Children clip toy bricks together with this part and pull them apart again by hand, many times over. Each brick is 7.8 thick, with a 4.9 mm hole right through and a counterbore 6 across and 0.8 deep at both faces; two bricks lie face to face with their holes in line, and nothing may stand out beyond them. In the worst joint, a camera mast on a robot car, a nudge pulls each one with 21 N. 60,000 are needed a year.

It must hold 21 N and still yield to a hand, so each end is a snap. Acetal suits it: it springs back and slides in an ABS hole.

A collar, 5.7 across, fills the two facing counterbores and sets the depth. From it a 4.85 body runs out each way and ends, with its barb, at 7.75, just short of the bricks' faces. A slit 1.8 wide and 6.2 deep splits each end into two legs, and a 3.1 bore thins them.

The barb is 5.7 across the slit, so each leg bends in by 0.4 to pass the hole. That strains it by about 1.5 x 1.5 x 0.4 / 5.7² = 3 %. Along the slit, where nothing can bend, the barb is only 4.8. Its ramp bears on the edge of the far counterbore's floor and draws the bricks together.

Four ribs on each end, 4.92 across at the collar and 5.1 at the tip, give the friction. I expect it to let go near 30 N; first mouldings must show it.

The model, in FreeCAD:

```python
"""Friction pin."""

import math
import FreeCAD as App
import Part
from FreeCAD import Vector

FINE_DRAFT = 0.6  # degrees, on the bore
BRICK_H = 7.8
BRICK_BORE_H = 0.8
PEG_D, PEG_BORE, PEG_COLLAR_D = 4.85, 3.1, 5.7
PEG_SLOT_W, PEG_SLOT_L = 1.8, 6.2
PEG_RIBS, PEG_RIB_R, PEG_RIB_KNEE = 4, 0.7, 3.2
PEG_RIB_ROOT_D, PEG_RIB_TIP_D = 4.92, 5.1  # across the ribs: tight in the hole at the collar, and bending the legs in at the tip
PEG_BARB_D, PEG_BARB_W = 5.7, 4.8  # across the slit and along it: with the legs bent in, a barb passes the hole
PEG_BARB_Z, PEG_RAMP = 6.8, 0.45  # the ramp bears on the edge of the counterbore's floor and draws the bricks together
PEG_L = BRICK_H - 0.05


def slot_wire(length, width, z):
    """Slot with round ends, along x, centred on the z axis."""
    r = width / 2
    c = length / 2 - r
    return Part.Wire([
        Part.Arc(Vector(c, -r, z), Vector(c + r, 0, z), Vector(c, r, z)).toShape(),
        Part.LineSegment(Vector(c, r, z), Vector(-c, r, z)).toShape(),
        Part.Arc(Vector(-c, r, z), Vector(-c - r, 0, z), Vector(-c, -r, z)).toShape(),
        Part.LineSegment(Vector(-c, -r, z), Vector(c, -r, z)).toShape(),
    ])


def make_friction_pin():
    """15.5 long, along z; the two bricks meet at z = 0. Each end is slit into two legs, which press their ribs on the hole and snap into its counterbore."""
    collar, crest = BRICK_BORE_H - 0.05, PEG_BARB_Z + PEG_RAMP
    origin, z_axis = Vector(0, 0, 0), Vector(0, 0, 1)

    rib = Part.makeLoft([
        Part.Wire([Part.makeCircle(PEG_RIB_R, Vector(PEG_RIB_R - across / 2, 0, z))])
        for z, across in ((collar, PEG_RIB_ROOT_D), (PEG_RIB_KNEE, PEG_RIB_ROOT_D), (PEG_BARB_Z, PEG_RIB_TIP_D))
    ], True, True)

    barb = Part.makeLoft([
        slot_wire(across, along, z)
        for z, across, along in ((PEG_BARB_Z, PEG_D - 0.02, PEG_BARB_W), (crest, PEG_BARB_D, PEG_BARB_W), (crest + 0.05, PEG_BARB_D, PEG_BARB_W), (PEG_L, PEG_BARB_W, PEG_BARB_W - 0.1))
    ], True, True)

    pin = barb.fuse(Part.makeCylinder(PEG_COLLAR_D / 2, collar))
    pin = pin.fuse(Part.makeCylinder(PEG_D / 2, PEG_BARB_Z)).removeSplitter()
    ribs = [rib.rotated(origin, z_axis, (180 + 360 * i) / PEG_RIBS) for i in range(PEG_RIBS)]
    pin = pin.fuse(ribs).removeSplitter()

    bore = Part.makeCone(PEG_BORE / 2, PEG_BORE / 2 + PEG_L * math.tan(math.radians(FINE_DRAFT)), PEG_L)
    pin = pin.cut(bore)

    slit = Part.Face(slot_wire(2 * PEG_SLOT_L, PEG_SLOT_W, -PEG_COLLAR_D)).extrude(Vector(0, 0, 2 * PEG_COLLAR_D))
    slit = slit.rotated(origin, Vector(1, 0, 0), 90).rotated(origin, Vector(0, 1, 0), -90)
    pin = pin.cut(slit.translated(Vector(0, 0, PEG_L)))

    return pin.fuse(pin.mirror(origin, z_axis)).removeSplitter()


result = make_friction_pin()
Part.show(result)
```
